Middle of a steering servo's three-part case, holding motor, sensor and gears. Datum: centre of the case's underside; x to the output, z up; mm.

- Covers: 27 × 12.1, R1.5; seams z 1.5 and 19; upper mouth 25.3 × 10.3, less R1.6 posts round the screws, which a Ø10.15 room at x 7.5 cuts back; four 1.4 screws, 24 × 9.1 apart.
- Motor: Ø10, x −4.5, face z 17.6, Ø4 boss; pinion to z 19.3.
- Pins: Ø1.49, x 1.2, foot z 18; Ø0.99, x −4.8, foot z 19.9. Gears stand at z 19.7 and 20.8; Ø9.8 wheels from z 18.6, x 1.2.
- At x 7.5: bearing Ø6, z 15.9–18.4; potentiometer Ø9, face z 15.2, Ø5 pilot, Ø1.5 ear holes R6, ±145°, z 13.2.
- Stop a 20° lug (R4.7, underside z 21.9) at ±90°, 0.41 N·m; wheel above z 23.7.
- Board top z 3.1.
- Lead seal 5.7 × 3.4, squeezed to 5.4 × 3, z 7, +x wall; the lower cover's tongue fills the notch below it, up to z 5.5.
- M2 cross screws: x ±16.5, z 13.7; mounts removable with cutters.
- 12,000 a year.

Motor, pins, bearing and sensor must share one set of centres, so one piece locates them all. I mould it in PA6-GF30; two slides form the broad faces and the lugs' cross holes.

A deck divides the case. Below it a cradle 6 mm deep takes the motor with 0.1 mm for adhesive, leaving about 1 mm of wall at the broad faces. Above, a hood clears the motor's pinion by 0.15 mm and carries the second pin. A well lets the large wheel sink below the seam, and the main pin's boss rises in it to give a seat 1.7 mm deep.

The bearing seat is 0.02 mm tight. Two posts, 1.85 mm wide, stop the lug; a wall of the same width braces them, with 0.5 mm radii at their roots. They end 0.6 mm under the wheel.

Four lugs about 1.9 mm thick lie flush with the broad faces. A 0.4 mm groove at each root guides the cutters. Two ribs keep the board from lifting.

The part in FreeCAD (millimetres):

```python
"""Middle case."""

import math

import FreeCAD as App
import Part
from FreeCAD import Vector

LENGTH, WIDTH, CORNER = 27, 12.1, 1.5
DRAFT = 0.5
DECK = 19
COVER_SEAM, FLOOR_WALL, INNER_EDGE = 1.5, 0.8, 0.3
ROOM_LENGTH, ROOM_WIDTH = 25.1, 10.35  # motor room at its mouth
GEAR_ROOM_LENGTH = 25.3
GEAR_ROOM_WIDTH = 10.3
LIP_WALL = 0.8
LIP_HEIGHT = 0.7
END_PANEL_DEPTH, EDGE_BLEND = 0.1, 0.2
CROWN_SLOPE = 6
MOUNT_PITCH = 33
LUG_SPAN, LUG_BOTTOM, LUG_TOP, LUG_CORNER = 39, 8.7, 18.8, 1.5
LUG_GAP = 8.1
LUG_CLIP_X, LUG_CLIP_Z = 1.4, 2.8
LUG_HOLE, LUG_HOLE_Z = 2.5, 13.7
LUG_GROOVE_X, LUG_GROOVE_WIDTH, LUG_GROOVE_DEPTH = 13.9, 0.5, 0.4
SCREW_D = 1.4
SCREW_PITCH_X, SCREW_PITCH_Y = 24, 9.1
SCREW_CLEAR = 1.5
SCREW_PILOT = 1.1
POST_R = 1.6
SNUG_PLAY = 0.02
PILOT_PLAY = 0.04
GLUE_PLAY = 0.1
FINE_PLAY = 0.01
PRESS, PUSH = 0.02, 0.01  # steel in plastic: the bearings, and the thin pins, which are shut in between two blind seats
END_PLAY, LEAD_IN = 0.1, 0.15
STAGES = [(0.2, 9, 48, 0.7), (0.2, 13, 47, 0.8), (0.2, 12, 48, 1.5), (0.3, 11, 31, 2.7)]
CENTRES = [module * (pinion + wheel) / 2 for module, pinion, wheel, _ in STAGES]
OUTPUT_X = 7.5
PIN_X = OUTPUT_X - CENTRES[3]  # carries the first and the third gear
SECOND_X = PIN_X - CENTRES[2]  # carries the second gear, on a hood over the motor's pinion
MOTOR_X = PIN_X - CENTRES[0]
WHEEL_Z = [18.6, 20.8, 21.9, 23.7]
GEAR_BORE = [1.5, 1, 1.5]
PIN_D, SECOND_PIN_D = (bore - FINE_PLAY for bore in GEAR_BORE[:2])
PIN_Z = 18
PIN_BOSS_D = 2.9
PIN_BOSS_TOP = 19.7
SECOND_PIN_Z = 19.9
WELL_D, WELL_Z = 10.04, 18.4  # the first wheel's room in the deck
HOOD_D, HOOD_ROOF, HOOD_TOP, THRUST_PAD_D = 5.8, 19.45, 20.55, 2.2
LOWER_D = 6
LOWER_OUTER_RING_BORE = 5
BEARING_WIDTH = 2.5
LOWER_Z = WELL_Z - BEARING_WIDTH
LOWER_BOSS_D = 7.8
STEM_D = 2.5
SWING = 90  # each way, to the stops
STOP_ANGLE = 20
STOP_POST_TOP, STOP_WALL_TOP, STOP_WALL_R, STOP_ROOT = 23.1, 21.4, 5, 0.5  # two posts on the deck, the wall that braces them, and the radius between them
UNDER_DECK = WELL_Z - FLOOR_WALL
MOTOR_D = 10
MOTOR_LENGTH = 14.5
MOTOR_EDGE = 0.4
MOTOR_BOSS_D = 4
CRADLE_WALL, CRADLE_DEPTH = 0.9, 6
POT_HEIGHT = 2.8
POT_Z = 15.2
POT_EAR_R, POT_EAR_ANGLE, POT_EAR_D, POT_EAR_THICK, POT_SCREW_LENGTH = 6, 145, 2.8, 0.8, 4
POT_EAR_Z = POT_Z - POT_HEIGHT + POT_EAR_THICK
BOARD_TOP = UNDER_DECK - MOTOR_LENGTH
RIB_X, RIB_WIDTH, RIB_REACH = 5.2, 0.8, 4.55
LEAD_Z = 7
NOTCH_WIDTH, NOTCH_HEIGHT = 5.4, 3
END_WALL_X = LENGTH / 2 - END_PANEL_DEPTH
UP, DOWN = Vector(0, 0, 1), Vector(0, 0, -1)


def polar(radius, angle):
    return radius * math.cos(math.radians(angle)), radius * math.sin(math.radians(angle))


def lean(height, draft=DRAFT):
    """How far a drafted wall leans over a height."""
    return abs(height) * math.tan(math.radians(draft))


def screw_places():
    return [(i * SCREW_PITCH_X / 2, j * SCREW_PITCH_Y / 2) for i in (-1, 1) for j in (-1, 1)]


def post_places(radius):
    """Middles of four rounded squares, each of which wraps a screw and runs out past its corner."""
    return [(x + math.copysign(radius, x), y + math.copysign(radius, y)) for x, y in screw_places()]


def drafted_block(x, y, length, width, start, end, draft=DRAFT):
    """A block between two heights, drafted from the first. It widens if the draft is negative."""
    sections = []
    for z, inset in ((start, 0), (end, lean(end - start, draft))):
        a, b = length / 2 - inset, width / 2 - inset
        sections.append(Part.makePolygon([
            Vector(x - a, y - b, z),
            Vector(x + a, y - b, z),
            Vector(x + a, y + b, z),
            Vector(x - a, y + b, z),
            Vector(x - a, y - b, z),
        ]))
    return Part.makeLoft(sections, True, True)


def notched_block(length, width, post_r, start, end):
    """A block between two heights, drafted from the first, whose corners give way to the screw posts. A room's far end is rounded."""
    size = 4 * post_r + 2 * lean(end - start)
    posts = []
    for x, y in post_places(post_r):
        post = drafted_block(x, y, size, size, end, start)
        posts.append(post.makeFillet(post_r, [e for e in post.Edges if e.BoundBox.ZLength > post_r]))
    block = drafted_block(0, 0, length, width, start, end).cut(posts)
    return block.makeFillet(INNER_EDGE, [e for e in block.Edges if abs(e.CenterOfMass.z - end) < 1e-4])


def turned(x, y, profile):
    """A solid of revolution about an upright axis, from its radii and heights."""
    points = [Vector(x + r, y, z) for r, z in profile]
    face = Part.Face(Part.makePolygon(points + points[:1]))
    return face.revolve(Vector(x, y, 0), UP, 360)


def countersunk(x, y, radius, sink_radius, mouth, floor, angle=82):
    """A countersunk hole from its mouth to its floor, up or down."""
    sink = math.copysign((sink_radius - radius) / math.tan(math.radians(angle / 2)), floor - mouth)
    return turned(x, y, [(0, mouth), (sink_radius, mouth), (radius, mouth + sink), (radius, floor), (0, floor)])


def ear_places():
    """Middles of the potentiometer's ears, from its axis: the one that is screwed, and the one that sits on a peg."""
    return [polar(POT_EAR_R, hand * POT_EAR_ANGLE) for hand in (1, -1)]


def lug_bays():
    """The room between each pair of lugs, which widens upward."""
    return [drafted_block(hand * (END_WALL_X + LENGTH / 2), 0, LENGTH, LUG_GAP, COVER_SEAM, DECK, -DRAFT) for hand in (-1, 1)]


def stop_way():
    """The room in which the output gear's lug swings, rounded at the root of each post."""
    angle, height = 2 * SWING + STOP_ANGLE, WHEEL_Z[3] - STOP_WALL_TOP
    way = Part.makeCylinder(WIDTH, height, Vector(0, 0, 0), UP, angle)
    way.rotate(Vector(0, 0, 0), UP, -angle / 2)
    way = way.cut(Part.makeCylinder(STEM_D / 2, height))
    roots = [e for e in way.Edges if isinstance(e.Curve, Part.Line) and abs(e.CenterOfMass.z) < 1e-4]
    return way.makeFillet(STOP_ROOT, roots)


lug_root, lug_tip = LENGTH / 2 - CORNER, LUG_SPAN / 2
side = WIDTH / 2
case = Part.makeBox(LENGTH, WIDTH, DECK - COVER_SEAM, Vector(-LENGTH / 2, -side, COVER_SEAM))
case = case.makeFillet(CORNER, [e for e in case.Edges if e.BoundBox.ZLength > 1])

# Side lugs, flush with the broad faces so that they screw down flat
outline = Part.makePolygon([
    Vector(lug_tip, -side, LUG_BOTTOM + LUG_CORNER),
    Vector(lug_tip, -side, LUG_TOP - LUG_CLIP_Z),
    Vector(lug_tip - LUG_CLIP_X, -side, LUG_TOP),
    Vector(lug_root, -side, LUG_TOP),
    Vector(lug_root, -side, LUG_BOTTOM),
    Vector(lug_tip - LUG_CORNER, -side, LUG_BOTTOM),
])
dx, dz = polar(LUG_CORNER, -45)
corner = Part.Arc(
    Vector(lug_tip - LUG_CORNER, -side, LUG_BOTTOM),
    Vector(lug_tip - LUG_CORNER + dx, -side, LUG_BOTTOM + LUG_CORNER + dz),
    Vector(lug_tip, -side, LUG_BOTTOM + LUG_CORNER),
).toShape()
lug = Part.Face(Part.Wire(outline.Edges + [corner])).extrude(Vector(0, WIDTH, 0))
lug = lug.cut(Part.makeCylinder(LUG_HOLE / 2, WIDTH + 2, Vector(MOUNT_PITCH / 2, -side - 1, LUG_HOLE_Z), Vector(0, 1, 0)))
case = case.fuse([lug, lug.mirror(Vector(0, 0, 0), Vector(1, 0, 0))]).removeSplitter()

# The bay between each pair of lugs runs down the end wall as a shallow panel
case = case.cut(lug_bays())

# A groove at each lug's root, where it is cut off if it is not wanted
half = LUG_GROOVE_WIDTH / 2
grooves = []
for i in (-1, 1):
    for j in (-1, 1):
        groove = Part.makePolygon([
            Vector(i * (LUG_GROOVE_X - half), j * side, LUG_BOTTOM),
            Vector(i * LUG_GROOVE_X, j * (side - LUG_GROOVE_DEPTH), LUG_BOTTOM),
            Vector(i * (LUG_GROOVE_X + half), j * side, LUG_BOTTOM),
            Vector(i * (LUG_GROOVE_X - half), j * side, LUG_BOTTOM),
        ])
        grooves.append(Part.Face(groove).extrude(Vector(0, 0, DECK - LUG_BOTTOM)))
case = case.cut(grooves)

# The lugs' outer edges and the mouths of their holes are blended
case = case.makeFillet(EDGE_BLEND, [
    e for e in case.Edges
    if abs(e.CenterOfMass.x) > LUG_GROOVE_X + LUG_GROOVE_WIDTH and abs(abs(e.CenterOfMass.y) - side) < 1e-5
])

# Motor room
case = case.cut(notched_block(ROOM_LENGTH, ROOM_WIDTH, POST_R, COVER_SEAM, UNDER_DECK))

# Motor cradle, boss of the lower bearing, and a web between them that floors the gear pin's seat
for x, d, depth in ((MOTOR_X, MOTOR_D + 2 * CRADLE_WALL, CRADLE_DEPTH), (OUTPUT_X, LOWER_BOSS_D, UNDER_DECK - POT_Z)):
    case = case.fuse(Part.makeCone(d / 2, d / 2 - lean(depth), depth, Vector(x, 0, UNDER_DECK), DOWN))
case = case.fuse(Part.makeBox(
    CENTRES[3], PIN_BOSS_D, FLOOR_WALL / 2,
    Vector(PIN_X - CENTRES[3] / 2, -PIN_BOSS_D / 2, UNDER_DECK - FLOOR_WALL / 2),
))

# Two bosses for the potentiometer's ears, tied to the walls: one takes a screw, the other has a peg
screwed, pegged = ((OUTPUT_X + x, y) for x, y in ear_places())
for x, y in (screwed, pegged):
    height = UNDER_DECK - POT_EAR_Z
    tie = POT_EAR_D - FLOOR_WALL
    wall_y = math.copysign(ROOM_WIDTH / 2 - FLOOR_WALL / 2, y)
    case = case.fuse([
        Part.makeCylinder((POT_EAR_D - PILOT_PLAY) / 2, height, Vector(x, y, POT_EAR_Z)),
        Part.makeBox(tie, 2 * FLOOR_WALL, height, Vector(x - tie / 2, wall_y - FLOOR_WALL, POT_EAR_Z)),
    ])
case = case.cut(countersunk(*screwed, SCREW_PILOT / 2, SCREW_D / 2, POT_EAR_Z, POT_EAR_Z + POT_SCREW_LENGTH, 60))
case = case.fuse(Part.makeCone(
    SCREW_CLEAR / 2 - LEAD_IN, (SCREW_CLEAR - PILOT_PLAY) / 2, POT_EAR_THICK,
    Vector(*pegged, POT_EAR_Z - POT_EAR_THICK),
))
seat = (MOTOR_D + GLUE_PLAY) / 2
mouth = seat + lean(CRADLE_DEPTH)
case = case.cut(turned(MOTOR_X, 0, [
    (0, UNDER_DECK),
    (0, UNDER_DECK - CRADLE_DEPTH),
    (mouth, UNDER_DECK - CRADLE_DEPTH),
    (seat, UNDER_DECK - MOTOR_EDGE),
    (seat - MOTOR_EDGE, UNDER_DECK),
]))

# Two ribs keep the board from lifting
rib_y = RIB_REACH + RIB_WIDTH / 2
case = case.fuse([
    drafted_block(RIB_X, y, RIB_WIDTH, RIB_WIDTH, BOARD_TOP + END_PLAY, UNDER_DECK + END_PLAY, -DRAFT)
    for y in (-rib_y, rib_y)
])

# Lips that locate the top case, left off beside the first wheel
outer = (GEAR_ROOM_LENGTH - SNUG_PLAY, GEAR_ROOM_WIDTH - SNUG_PLAY)
lip_x, lip_y = ((size - LIP_WALL) / 2 for size in outer)
reach_x, reach_y = ((pitch - SNUG_PLAY) / 2 - POST_R for pitch in (SCREW_PITCH_X, SCREW_PITCH_Y))
lips = []
for hand in (-1, 1):
    lips.append(drafted_block(hand * lip_x, 0, LIP_WALL, 2 * reach_y, DECK, DECK + LIP_HEIGHT, CROWN_SLOPE))
    for left, right in ((-reach_x, PIN_X - CENTRES[3] / 2), (PIN_X + CENTRES[3] / 2, reach_x)):
        lips.append(drafted_block((left + right) / 2, hand * lip_y, right - left, LIP_WALL, DECK, DECK + LIP_HEIGHT, CROWN_SLOPE))
case = case.fuse(lips)

# Two posts that stop the output gear's lug, and a wall of their full width between them
height = STOP_POST_TOP - DECK
sections = []
for z, inset in ((DECK, 0), (STOP_POST_TOP, lean(height))):
    r = STOP_WALL_R - inset
    left = OUTPUT_X - CENTRES[3] / 2 + inset
    straight = Part.makePolygon([Vector(OUTPUT_X, r, z), Vector(left, r, z), Vector(left, -r, z), Vector(OUTPUT_X, -r, z)])
    arc = Part.Arc(Vector(OUTPUT_X, -r, z), Vector(OUTPUT_X + r, 0, z), Vector(OUTPUT_X, r, z)).toShape()
    sections.append(Part.Wire(straight.Edges + [arc]))
case = case.fuse(Part.makeLoft(sections, True, True))
bore = LOWER_D / 2 + LEAD_IN
case = case.cut(Part.makeCone(bore, bore + lean(height), height, Vector(OUTPUT_X, 0, DECK)))
case = case.cut(stop_way().translated(Vector(OUTPUT_X, 0, STOP_WALL_TOP)))

# Hood over the motor's pinion, with the second gear's thrust pad
case = case.fuse(Part.makeCylinder(HOOD_D / 2, HOOD_TOP - DECK, Vector(MOTOR_X, 0, DECK)))
case = case.fuse(Part.makeCylinder(THRUST_PAD_D / 2, WHEEL_Z[1] - HOOD_TOP, Vector(SECOND_X, 0, HOOD_TOP)))

# The well clears the way for the first and third wheels, and opens the hood's side; the gear pin's boss stands in it
height = WHEEL_Z[3] - WELL_Z
case = case.cut(Part.makeCone(WELL_D / 2, WELL_D / 2 + lean(height), height, Vector(PIN_X, 0, WELL_Z)))
case = case.fuse(Part.makeCylinder(PIN_BOSS_D / 2, PIN_BOSS_TOP - WELL_Z, Vector(PIN_X, 0, WELL_Z)))

# Press seats of both pins and the lower bearing; pilots of motor and potentiometer
for x, d, mouth, floor in ((PIN_X, PIN_D, PIN_BOSS_TOP, PIN_Z), (SECOND_X, SECOND_PIN_D, WHEEL_Z[1], SECOND_PIN_Z)):
    case = case.cut(countersunk(x, 0, (d - PUSH) / 2, d / 2 + LEAD_IN / 2, mouth, floor))
case = case.cut(countersunk(OUTPUT_X, 0, (LOWER_D - PRESS) / 2, LOWER_D / 2 + LEAD_IN / 2, DECK, LOWER_Z, 30))
for x, d, mouth, end in ((MOTOR_X, MOTOR_BOSS_D + FINE_PLAY, UNDER_DECK, HOOD_ROOF), (OUTPUT_X, LOWER_OUTER_RING_BORE + PILOT_PLAY, POT_Z, LOWER_Z)):
    case = case.cut(countersunk(x, 0, d / 2, d / 2 + LEAD_IN, mouth, end, 120))

# Screw holes, drafted from both ends to a waist
half = (DECK - COVER_SEAM) / 2
mouth = SCREW_CLEAR / 2 + lean(half)
for x, y in screw_places():
    for direction in (UP, DOWN):
        case = case.cut(Part.makeCone(SCREW_CLEAR / 2, mouth, half, Vector(x, y, COVER_SEAM + half), direction))

# Notch for the grommet
case = case.cut(drafted_block(END_WALL_X, 0, 2 * CORNER, NOTCH_WIDTH, LEAD_Z + NOTCH_HEIGHT / 2, COVER_SEAM, -DRAFT))

result = case.removeSplitter()
Part.show(result)
```
